A 0.6 kg stabilised camera hangs under the nose of a drone. We need the piece between the body's lower deck and the camera's mount, 150 a year.

Datum: the deck's underside, on the camera's pan axis. The deck has four M3 nuts on a 34 circle, at 45° to the drone's length. An M8 socket comes down through it 12.5 behind the axis, held from below by a nut 3 high and 11 across flats; its plug has a coupling nut 10.5 in diameter, and an elbow that reaches 21 below the deck. Two M3 button heads, 5.7 in diameter and 1.65 high, stand under the deck, 26 to each side of the axis. The body's skin, about 5 below the deck, has a round opening of 46.8. Below it, four posts with M2.5 studs must seat 26.5 under the deck, at ±19.5 across and ±22 lengthwise.

The camera's lead needs room for a loose turn, so that it doesn't tug on the soft mount. Depots unplug it from below.

The lead needs a room and the camera needs a spacer, so one hollow piece does both. It is milled from 6061 in two set-ups.

The body is a cup, 46 in diameter to pass the skin's opening with 0.4 all round, and 26.5 high. Its bore of 43 leaves a wall of 1.5, plenty for 0.6 kg, and gives the plug's elbow and a loose turn of lead as much width as the opening and the two screw heads under the deck allow. The round clears those heads by only 0.15 a side, less than the 0.2 of play in its screw holes, so it is centred between them before its screws are tightened. It is open below, so a fitter reaches the plug once the camera is lowered.

The roof is 2 thick and takes four M3 screws from inside. A 15 mm hole in it, 12.5 behind the axis, clears the nut that holds the socket. The posts stand outside the round, so the lower end spreads into a flange 46 x 51 and 3.5 thick, threaded M2.5 in its corners.

The part in CadQuery (millimetres):

```python
"""Column. The origin is on the pan axis at the lower end, where the posts seat; Z points up, to the deck's underside at 26.5, and Y to the drone's rear."""

import cadquery as cq

SIDES = (1, -1)
CLEAR = {2: 2.4, 2.5: 2.9, 3: 3.4, 4: 4.5, 5: 5.5}

LOWER_Z = 249
FRONT_WEB_Y = -103
GIMBAL = (0, FRONT_WEB_Y, 112.5)
COLUMN_D, COLUMN_Z, COLUMN_FLANGE, FLANGE_T = 46, 110, (46, 51), 3.5
COLUMN_H = LOWER_Z - GIMBAL[2] - COLUMN_Z
COLUMN_ROOF, COLUMN_BORE, COLUMN_WAY_D = 2, COLUMN_D - 3, 15  # the column is open below, and holds the plug and the slack of the gimbal's lead
POST_XY = [(s * 19.5, t * 22) for t in SIDES for s in SIDES]

GIMBAL_WAY = (0, FRONT_WEB_Y + 12.5)
COLUMN_WAY = (0, GIMBAL_WAY[1] - FRONT_WEB_Y)

base = cq.Workplane("XY")
roof = cq.Workplane("XY", origin=(0, 0, COLUMN_H - COLUMN_ROOF))

column = (
    base.rect(*COLUMN_FLANGE)
    .extrude(FLANGE_T)
    .edges("|Z")
    .fillet(3.5)
    .union(cq.Workplane("XY").circle(COLUMN_D / 2).extrude(COLUMN_H))
    .cut(cq.Workplane("XY").circle(COLUMN_BORE / 2).extrude(COLUMN_H - COLUMN_ROOF))
    .cut(roof.polarArray(34 / 2, 45, 360, 4).circle(CLEAR[3] / 2).extrude(COLUMN_ROOF, combine=False))
    .cut(cq.Workplane("XY").pushPoints(POST_XY).circle(2.5 / 2).extrude(FLANGE_T))
    .cut(
        cq.Workplane("XY", origin=(0, 0, COLUMN_H - COLUMN_ROOF))
        .center(*COLUMN_WAY)
        .circle(COLUMN_WAY_D / 2)
        .extrude(COLUMN_ROOF)
    )
)

result = column
```
